Covers a drone's tail and guides its battery in from above. Origin: ground, middle of the four motors; x forward, z up, mm.

- Battery: 55x134, x −182 to −127, 4 mm corners. It must not touch the frame plate's opening (top z 278), which is 1.5 larger on each side.
- Fixing: M3 threads at (−114, ±105), facing up, seat z 284.
- Battery plug: 13 wide, 26 high, pushed in from behind at (−167, −93), z 257.
- Grab bar: 4 mm legs at y ±37, z 262, running forward from behind.
- Battery's leaf catch: 24 wide, in front of the pack at y 0. The spring leaf rises along the pack to z 302, then leans forward to the end of its tab at x −114.5, z 325.
- Tank shoulder: edge (−68, ±114) to (−95, ±48); it lifts straight up. Its filler neck leans back over y ±42 above z 314.
- Arm tubes: 28 across, on the diagonals, z 256.
- The cover comes off upward with bar and catch in place.
- Sun, pesticide; 1,000 a year.

The battery decides the inside. A well like a funnel starts about 74 x 142 mm wide at its rim and narrows to 0.6 mm round the pack, just above the frame plate. Since the plate's opening leaves 1.5 mm, the pack rubs on plastic and never on the metal edge.

Well, walls and roof are one injection moulding in ASA, 2 mm thick, which stands sun and watery spray. The solvents in some pesticide concentrates craze it, so a spill at the filler must be rinsed off at once.

To lift off over the grab bar and the leaf catch, the cover has slots that open downward. Their sides lean 3.5°, because the mould's halves shut on each other there. The leaf's tab reaches 5 mm too far forward to pass the wall above its slot. So the battery comes out first, and a finger in the well presses the tab back 5 mm while the cover goes off or on. The tank must be out too, because its filler neck hangs over the well's front wall. The plug passes a 15 x 28 mm window, 1 mm larger all round, which needs a slide in the mould.

The front is open toward the tank and notched for the filler neck. The lower rim rises over the arm tubes. Two screws at the bottom of 6.6 mm wells hold the cover on its seats.

The model, in build123d:

```python
"""Rear cover."""

import math
from functools import cache
from build123d import *

ARM_Z = 256
WALL = 2
DRAFT = 1
SHUT_DRAFT = 3.5  # on the edges of openings, where the halves of a mould shut on each other
INSIDE_R, ROOT_R = WALL / 2, WALL / 4  # in the covers' inside corners, and at the roots of ribs and bosses
M3_CLEAR = 3.4
PLATE, FRAME_GAP = 2, 40
DECK_Z = ARM_Z + FRAME_GAP / 2
TOP_Z = DECK_Z + PLATE
TAIL_PLAN = [(-75, 110), (-88, 124.5), (-108, 124.5), (-157, 114), (-168, 104), (-171, 83), (-221, 74), (-221, 52), (-205, 50)]
TAIL_RIM = [(-50, TOP_Z), (-129, TOP_Z), (-134, 271), (-152, 250), (-165, 230), (-200, 230), (-204, 222), (-212, 222), (-230, 243)]
TAIL_TOP, TAIL_PITCH, TAIL_ROLL, TAIL_END_SLOPE = 348, 0.4, 0.9, 0.68
BAY_X, BAY_Y, BAY_RIM_Z, BAY_PLAY, BAY_LIP_Z = (-185, -111), 71, 324, 0.6, 297
TAIL_SCREW, STANDOFF = (-114, 105), 8
BAR_D = 4
BAR_WIDTH = 74
BAR_Z = 262
BATTERY_X = (-182, -127)
BATTERY_HALF_WIDTH = 67
CATCH_WIDTH = 24
CATCH_KNEE_Z = 302
PLUG_AT = (-167, -93, 257)
PLUG_SIZE = (13, 26)
SUB = Mode.SUBTRACT
SIDE_VIEW = Plane.XZ  # sketches in x, z; its normal is -y


def tan(degrees):
    return math.tan(math.radians(degrees))


def both_sides(half):
    """A whole outline from its left half."""
    return [*half, *[(x, -y) for x, y in reversed(half)]]


def pairs(points):
    return [(x, side * y) for x, y in points for side in (-1, 1)]


def rectangle(x0, x1, y0, y1):
    return [(x0, y0), (x1, y0), (x1, y1), (x0, y1)]


def outline(points, r=0, inset=0):
    """A polygon with round corners, drawn in by inset."""
    area = sum(a[0] * b[1] - b[0] * a[1] for a, b in zip(points, points[1:] + points[:1]))
    with BuildSketch() as sketch:
        Polygon(*(points if area > 0 else points[::-1]), align=None)
        if inset:
            offset(amount=-inset, kind=Kind.INTERSECTION)
        if r:
            fillet(sketch.vertices(), r)
    return sketch.sketch


def prism(shape, z0, z1, draft=0, mode=Mode.ADD, plane=Plane.XY):
    """Extrudes a sketch or a list of corners from z0 to z1; with draft it narrows toward z1."""
    face = (outline(shape) if isinstance(shape, list) else shape).face()
    if z1 < z0:
        face = -face
    return extrude(plane.offset(z0) * face, abs(z1 - z0), taper=draft, mode=mode)


def block(x0, x1, y0, y1, z0, z1, draft=0, mode=Mode.ADD):
    return prism(rectangle(x0, x1, y0, y1), z0, z1, draft, mode)


def lathe(profile, at=(0, 0), mode=Mode.ADD, plane=Plane.XY):
    """Revolves (radius, height) corners about the plane's normal."""
    place = plane.location * Pos(*at)
    return revolve(place * (Plane.XZ * outline(profile)), Axis.Z.located(place), mode=mode)


def rod(d, z0, z1, at=(0, 0), draft=0, mode=Mode.ADD, plane=Plane.XY):
    """A round boss or hole from z0 to z1; with draft it narrows toward z1."""
    return lathe([(0, z0), (d / 2, z0), (d / 2 - abs(z1 - z0) * tan(draft), z1), (0, z1)], at, mode, plane)


def facet(point, normal, inset=0):
    """Cuts away what lies outside a plane."""
    split(bisect_by=Plane(point, z_dir=normal).offset(-inset), keep=Keep.BOTTOM)


def facet_pair(point, normal, inset=0):
    for side in (1, -1):
        facet((point[0], side * point[1], point[2]), (normal[0], side * normal[1], normal[2]), inset)


def sharp_edges(part):
    """The edges at which faces meet at an angle."""
    normals = {}
    for face in part.faces():
        for edge in face.edges():
            normals.setdefault(edge, []).append(face.normal_at(edge @ 0.5))
    return [edge for edge, pair in normals.items() if pair[0].get_angle(pair[-1]) > 8]


def below(line, reach=200):
    """The side view of all that lies under a line."""
    return [*line, (line[-1][0], line[-1][1] - reach), (line[0][0], line[0][1] - reach)]


@cache
def tail_body(inset=0):
    with BuildPart() as body:
        plan = [(-60, 90), *TAIL_PLAN]
        prism(outline(both_sides(plan), 3 + inset / 2, inset - (TOP_Z - 215) * tan(DRAFT)), 215, TAIL_TOP - inset, DRAFT)
        facet_pair((BAY_X[1], BAY_Y, BAY_RIM_Z), (-TAIL_PITCH, TAIL_ROLL, 1), inset)
        facet((BAY_X[0], 0, BAY_RIM_Z + TAIL_PITCH * (BAY_X[0] - BAY_X[1])), (-TAIL_END_SLOPE, 0, 1), inset)
        if inset == WALL:
            fillet([e for e in sharp_edges(body.part) if e.center().Z > 250], INSIDE_R)
    return body.part


BAY_THROAT_Z, BAY_FLARE_Z = TOP_Z + 0.3, 294


def tail_bay(inset=0):
    """The well: a funnel that leads the battery in, clear of the edge of the frame plate under it."""
    throat = BATTERY_X[1] + BAY_PLAY
    front = throat + (BAY_X[1] - throat) * (BAY_FLARE_Z - BAY_THROAT_Z) / (BAY_RIM_Z - BAY_THROAT_Z)
    rows = [(BAY_THROAT_Z, BATTERY_X[0] - BAY_PLAY, throat, BATTERY_HALF_WIDTH + BAY_PLAY), (BAY_FLARE_Z, BAY_X[0], front, BAY_Y - 0.5),
            (BAY_RIM_Z, BAY_X[0] - 0.5, BAY_X[1], BAY_Y), (360, BAY_X[0] - 1.1, BAY_X[1] + 0.6, BAY_Y + 0.6)]
    with BuildPart() as bay:
        loft([Pos(0, 0, z) * outline(rectangle(x0, x1, -y, y), 3 + inset, -inset).face() for z, x0, x1, y in rows], ruled=True)
    return bay.part


def notch(x0, x1, y, half_width, z0, z1, mode):
    """A slot that is so wide at its top, and opens downward."""
    flare = half_width + (z1 - z0) * tan(SHUT_DRAFT)
    return block(x0, x1, y - flare, y + flare, z0, z1, SHUT_DRAFT, mode)


def tail_slots(mode=Mode.PRIVATE):
    """The cover drops over the grab bar's legs and the battery's catch, whose tab is held back meanwhile."""
    legs = [notch(-211, -197, side * BAR_WIDTH / 2, BAR_D / 2 + 0.3, 215, BAR_Z + BAR_D / 2 + 0.3, mode) for side in (-1, 1)]
    return [*legs, notch(-129, -113, 0, CATCH_WIDTH / 2 + 1, TOP_Z, CATCH_KNEE_Z - 2, mode)]


def tank_room(mode=Mode.PRIVATE):
    """The rear cover's front clears the tank's shoulder."""
    return prism(both_sides([(-50, 113), (-70.5, 113), (-94.5, 47)]), TOP_Z, 360, -SHUT_DRAFT, mode)


TAIL_SEAT_Z = DECK_Z + STANDOFF
FILLER_NOTCH = [(-42, 314), (42, 314), (50, 360), (-50, 360)]


def plug_outline(margin):
    (_, y, z), (wide, high) = PLUG_AT, PLUG_SIZE
    return outline(rectangle(y - wide / 2, y + wide / 2, z - high / 2, z + high / 2), 2, -margin)


with BuildPart() as cover:
    add(tail_body())
    block(BAY_X[0] - 3.5, BAY_X[0] + 2, -55, 55, BAY_FLARE_Z - 2.5, BAY_LIP_Z, 3)
    fillet(cover.edges(Select.NEW).sort_by(Axis.X)[0], INSIDE_R)
    with BuildPart(mode=SUB) as room:
        add(tail_body(WALL))
        add(tail_bay(WALL), mode=SUB)
        fillet(room.edges(Select.NEW), ROOT_R)
        for at in pairs([TAIL_SCREW]):
            rod(10.5, 310, TAIL_SEAT_Z, at, DRAFT, SUB)
            fillet(room.edges(Select.NEW), ROOT_R)
    add(tail_bay(), mode=SUB)
    prism(below(TAIL_RIM), -150, 150, mode=SUB, plane=SIDE_VIEW)
    tank_room(SUB)
    prism(FILLER_NOTCH, -116, -90, mode=SUB, plane=Plane.YZ)  # clears the filler neck
    prism(plug_outline(1), -176, -163, mode=SUB, plane=Plane.YZ)
    tail_slots(SUB)
    for at in pairs([TAIL_SCREW]):
        rod(7.4, 310, TAIL_SEAT_Z + WALL, at, DRAFT, SUB)
        rod(M3_CLEAR, TAIL_SEAT_Z - 1, TAIL_SEAT_Z + 3, at, mode=SUB)

result = cover.part
```
